- Task: a catch that stops a shutter's driving ring with the blades open for as long as the release is held.
- Datum: optical axis, angles anticlockwise; heights from the lever's lower face.
- Pivot: 2.35 mm journal, 0.85 mm long, at 24.8 mm radius, 17.2°.
- Ring: 18.2 mm radius, with a tooth of 19.4 mm radius that arrives clockwise near 5°, its face undercut so that the tip leads the foot by 3.1°. Held load about 8 N, after a blow.
- Release: a round tail of 0.8 mm radius at 22.55 mm, 356°, keeps the catch out; pressed, it moves 1.4 mm inward.
- Speed selector: a plate 2.1 to 2.9 mm up, with a window near 352°. The window's inner edge, at 23.35 mm radius, also keeps the catch out, except at two settings, where it recedes 1.5 mm.
- Spring: 0.4 N toward 133°, on a stud with a 1.025 mm tenon at 21.6 mm radius, 15°.
- A cover lies 2.95 mm up. Greased.
- 1,000 a year.

Three things steer this catch: spring, release and selector. One flat lever of 0.8 mm sheet can meet them all if a tab rises into the selector's window.

Held out, the hook stays at 19.75 mm radius, 0.35 mm clear of the tooth. A swing of 8.7° brings its catching corner in to about 18.9 mm, so it overlaps the tooth by 0.5 mm. The release's tail bears on the inner edge of the arm that carries the tab.

The tab is 1.2 mm wide, bent with a 1.2 mm inside radius, and ends 2.82 mm up, just below the top of the selector plate.

I laser cut the lever from 16MnCr5 and case-harden the hook. Spread over the whole overlap, the held load would give only 8 / (0.5 × 0.8) = 20 MPa, but as drawn the hook's side stands about 11° off the tooth's face, so the corner alone bears, at a far higher pressure, and the tooth arrives with a blow each time. Nor does the undercut quite lock the catch: the tooth's face lies about 5° off the corner's way out, 7.6 mm from the pivot, so the held load pushes the catch out with 8 × 7.6 × sin 5° = 5.3 N·mm, while the spring holds it in with only 0.4 × 3.3 = 1.3 N·mm. Friction must hold the rest, which takes a coefficient of about 0.07, or 0.09 in the blow, where the spring hardly counts. Greased steel gives about 0.1, so there is little to spare, and the first levers must be tried in the shutter with the release held. The boss leaves 0.9 mm round the 2.4 mm pivot hole.

CAD program (CadQuery, mm):

```python
"""Bulb lever."""

from math import acos, atan2, cos, degrees, dist, radians, sin
import cadquery as cq

AXIS = (0, 0)


def at(r, angle, centre=AXIS):
    return centre[0] + r * cos(radians(angle)), centre[1] + r * sin(radians(angle))


def heading(a, b):
    return degrees(atan2(b[1] - a[1], b[0] - a[0]))


SHEET = 0.8
BEND = 1.2
PIN = 1
POST_HOLE = 2.4
LEVER_Z = 31.6
TOOTH_R = 19.4
BOSS = 2.1
BULB_PIVOT, BULB_STUD, TOE_R, TOE_A, CAM_TAB = at(24.8, 17.2), at(21.6, 15), 24, 356, 1.2
WEB_TOP = 34.5


def link(a, ra, b, rb):
    """Two discs joined by their tangents."""
    way, lean = heading(a, b), degrees(acos((ra - rb) / dist(a, b)))
    return (
        cq.Workplane("XY")
        .moveTo(*at(ra, way + lean, a))
        .threePointArc(at(ra, way + 180, a), at(ra, way - lean, a))
        .lineTo(*at(rb, way - lean, b))
        .threePointArc(at(rb, way, b), at(rb, way + lean, b))
        .close()
        .extrude(SHEET)
    )


def hole(d, point):
    return cq.Workplane("XY").moveTo(*point).circle(d / 2).extrude(SHEET)


def tab(root, way, width, rise, length):
    """A tab bent up from the edge of a lever, so far from the middle of the sheet, with the flat arm behind it."""
    centre, outer = (0, BEND + SHEET / 2), BEND + SHEET
    side = cq.Plane(origin=(*root, SHEET / 2), xDir=(*at(1, way), 0), normal=(*at(1, way - 90), 0))
    return (
        cq.Workplane(side)
        .moveTo(-length, -SHEET / 2)
        .lineTo(0, -SHEET / 2)
        .threePointArc(at(outer, -45, centre), at(outer, 0, centre))
        .lineTo(outer, rise)
        .lineTo(BEND, rise)
        .lineTo(*at(BEND, 0, centre))
        .threePointArc(at(BEND, -45, centre), (0, SHEET / 2))
        .lineTo(-length, SHEET / 2)
        .close()
        .extrude(width / 2, both=True)
    )


CAM_RISE = WEB_TOP - 0.08 - LEVER_Z - SHEET / 2

lever = (
    cq.Workplane("XY")
    .moveTo(*at(TOOTH_R + 0.35, 2.6))
    .threePointArc(at(TOOTH_R + 0.35, (2.6 - 1.7) / 2), at(TOOTH_R + 0.35, -1.7))
    .lineTo(*at(TOE_R + 0.5, 0))
    .lineTo(*at(25.6, 16))
    .lineTo(*at(21, 14))
    .lineTo(*at(21, 2))
    .lineTo(*at(20.7, 0.4))
    .close()
    .extrude(SHEET)
    .union(link(BULB_PIVOT, BOSS, BULB_STUD, 1.3))
    .union(tab(at(TOE_R, TOE_A), TOE_A - 90, CAM_TAB, CAM_RISE, 3))
    .cut(hole(POST_HOLE, BULB_PIVOT))
    .cut(hole(PIN, BULB_STUD))
)

result = lever
```
